Behind a robot rabbit's face, 1.5 mm card with 0.3 mm paper glued on its outside, sit a display (the mouth) and an ultrasonic sensor (the nose). One part holds both in line. From the display's centre, seen from outside:

- Display: board 80 × 36 mm, holes 75 × 31 mm, bezel 71.2 × 24.2 mm and 7 mm high. The bezel must enter its opening but stay behind the face's surface.
- Its four pins leave the left edge of a rear adapter, 34 mm out, 8 mm up and 6.95 mm behind the front of the display's board.
- Sensor: centre 38 mm up, board 45 × 20 mm, holes 42 × 17 mm. Two 16 mm cans, 26 mm apart and 12 mm high, must stand at least 3 mm out of the face. A crystal on its front is 3.5 mm high. Four pins leave one long edge, 2.85 mm behind the board's front.
- Both plugs are 12.7 mm long, with sides 1.25 and 3.1 mm from the pins. The 1.25 mm side bears two ribs, 1.1 mm high, with 8.56 mm between them. They must fit one way only.
- One a year.

Posts of exact height at odd places, once a year: that is a filament print, in PLA, built up from its glue face.

A 1.2 mm plate is glued flat to the card and sets the aim. Posts hold both boards 6.7 mm from the wall. The bezel then enters its opening by 0.3 mm, the cans stand 3.5 mm out, and the crystal clears the plate. Display posts are 6 mm thick with 1.8 mm pilot holes, sensor posts 5 mm with 1.4 mm.

Only 10 mm lie between the two boards, too little for a 12.7 mm plug, so the sensor hangs with its pins upward.

Beside each pin row stands a key post, 1.45 mm from the pins. The plug's 1.25 mm side passes it, with the 7 mm wide key between its ribs; the 3.1 mm side does not.

The cans pass through the plate with 0.4 mm play and on into the face, where they locate the whole mount. A 45 mm wide bridge joins the two plates.

The part in FreeCAD (millimetres):

```python
"""Face mount. Carries the display and the nose; the nose's cans locate it in the wall.
The origin is the display's centre, on the front of its board. Z points out of the face, so the glue face is on top, at Z = 6.7; turn it down for printing."""

import FreeCAD as App
import Part
from FreeCAD import Vector

PLAY = 0.2  # between a plug's thin side and its key
WALL_PLAY = 0.4  # round the cans and the bezel
LEAD_IN = 0.4  # chamfer on printed pieces
NOSE_Z = 139
MOUTH_Z = 101
PCB = 1.6
RANGER, RANGER_HOLES = (45, 20), (42, 17)
CAN = 16
CAN_SPACING = 26
MODULE_GAP = 6.7  # from the wall's inside to a module's board
MOUNT_PLATE, MOUNT_MARGIN, MOUNT_CORNER = 1.2, 3, 3
RANGER_POST = 5
RANGER_PILOT = 1.4
DISPLAY_POST, DISPLAY_PILOT = 6, 1.8
KK_THIN = 1.25
KEY_WIDTH, KEY_START, KEY_LENGTH = 7, 6.5, 5  # a post beside the pins, which only the plug's thin side passes
DISPLAY, DISPLAY_HOLES = (80, 36), (75, 31)
BEZEL = (71.2, 24.2)
ADAPTER, ADAPTER_AT = (42, 19), (-13, 8)
HEADER_STRIP = 2.5
X, Z = Vector(1, 0, 0), Vector(0, 0, 1)
RANGER_HEADER = App.Placement(Vector(0, -RANGER[1] / 2, -PCB - HEADER_STRIP / 2), App.Rotation(X, 90))
ADAPTER_BACK = -2 * PCB - HEADER_STRIP
ADAPTER_HEADER = App.Placement(
    Vector(ADAPTER_AT[0] - ADAPTER[0] / 2, ADAPTER_AT[1], ADAPTER_BACK - HEADER_STRIP / 2),
    App.Rotation(Vector(0, 1, 0), Vector(0, 0, -1), Vector(-1, 0, 0), "ZXY"),
)
RANGER_PLUG = RANGER_HEADER * App.Placement(Vector(), App.Rotation(Z, 180))
NOSE_ON_MOUTH = App.Placement(Vector(0, NOSE_Z - MOUTH_Z, 0), App.Rotation(Z, 180))  # plug upward, clear of the display


def rounded_plate(width, length):
    """A plate with round corners, centred on the origin, with its top at Z = 0."""
    plate = Part.makeBox(width, length, MOUNT_PLATE, Vector(-width / 2, -length / 2, -MOUNT_PLATE))
    corners = [e for e in plate.Edges if e.BoundBox.ZLength > MOUNT_PLATE / 2]
    return plate.makeFillet(MOUNT_CORNER, corners)


def module_mount(board, holes, post, pilot, plug, openings):
    """A plate that is glued flat to the wall, with four posts that set the module's depth and aim, and the key for its plug."""
    key = plug * App.Placement(Vector(0, -KK_THIN - PLAY, KEY_START), App.Rotation(X, 90))
    key_height = MODULE_GAP - key.Base.z
    key_foot = key * App.Placement(Vector(0, KEY_LENGTH / 2, key_height), App.Rotation())

    plate = rounded_plate(board[0] + 2 * MOUNT_MARGIN, board[1] + 2 * MOUNT_MARGIN).translated(Vector(0, 0, MODULE_GAP))
    pad = rounded_plate(KEY_WIDTH + 2 * MOUNT_MARGIN, 2 * KEY_LENGTH + 2 * MOUNT_MARGIN)
    plate = plate.fuse(pad.transformed(key_foot.toMatrix())).cut(openings)

    key_post = Part.makeBox(KEY_WIDTH, KEY_LENGTH, key_height, Vector(-KEY_WIDTH / 2, -KEY_LENGTH / 2, -key_height))
    end_edges = [e for e in key_post.Edges if e.CenterOfMass.z < -key_height + 0.01]
    key_post = key_post.makeChamfer(LEAD_IN, end_edges).transformed(key_foot.toMatrix())

    corners = [Vector(x * holes[0] / 2, y * holes[1] / 2, 0) for x in (-1, 1) for y in (-1, 1)]
    posts = [Part.makeCylinder(post / 2, MODULE_GAP, p) for p in corners]
    mount = plate.fuse([key_post] + posts).removeSplitter()

    sink = pilot / 2 + LEAD_IN
    for p in corners:
        mount = mount.cut(Part.makeCylinder(pilot / 2, 2 * MODULE_GAP, p))
        mount = mount.cut(Part.makeCone(sink, 0, sink, p))
    return mount


def make_ranger_mount():
    cans = [
        Part.makeCylinder(CAN / 2 + WALL_PLAY, 2 * MODULE_GAP, Vector(x, 0, 0))
        for x in (-CAN_SPACING / 2, CAN_SPACING / 2)
    ]
    return module_mount(RANGER, RANGER_HOLES, RANGER_POST, RANGER_PILOT, RANGER_PLUG, Part.makeCompound(cans))


mouth_width, mouth_height = BEZEL[0] + 2 * WALL_PLAY, BEZEL[1] + 2 * WALL_PLAY
mouth = Part.makeBox(mouth_width, mouth_height, 2 * MODULE_GAP, Vector(-mouth_width / 2, -mouth_height / 2, 0))
mount = module_mount(DISPLAY, DISPLAY_HOLES, DISPLAY_POST, DISPLAY_PILOT, ADAPTER_HEADER, mouth)
nose = make_ranger_mount().transformed(NOSE_ON_MOUTH.toMatrix())
bridge = Part.makeBox(
    RANGER[0],
    NOSE_Z - MOUTH_Z - (DISPLAY[1] + RANGER[1]) / 2,
    MOUNT_PLATE,
    Vector(-RANGER[0] / 2, DISPLAY[1] / 2, MODULE_GAP - MOUNT_PLATE),
)

result = mount.fuse([nose, bridge]).removeSplitter()
Part.show(result)
```
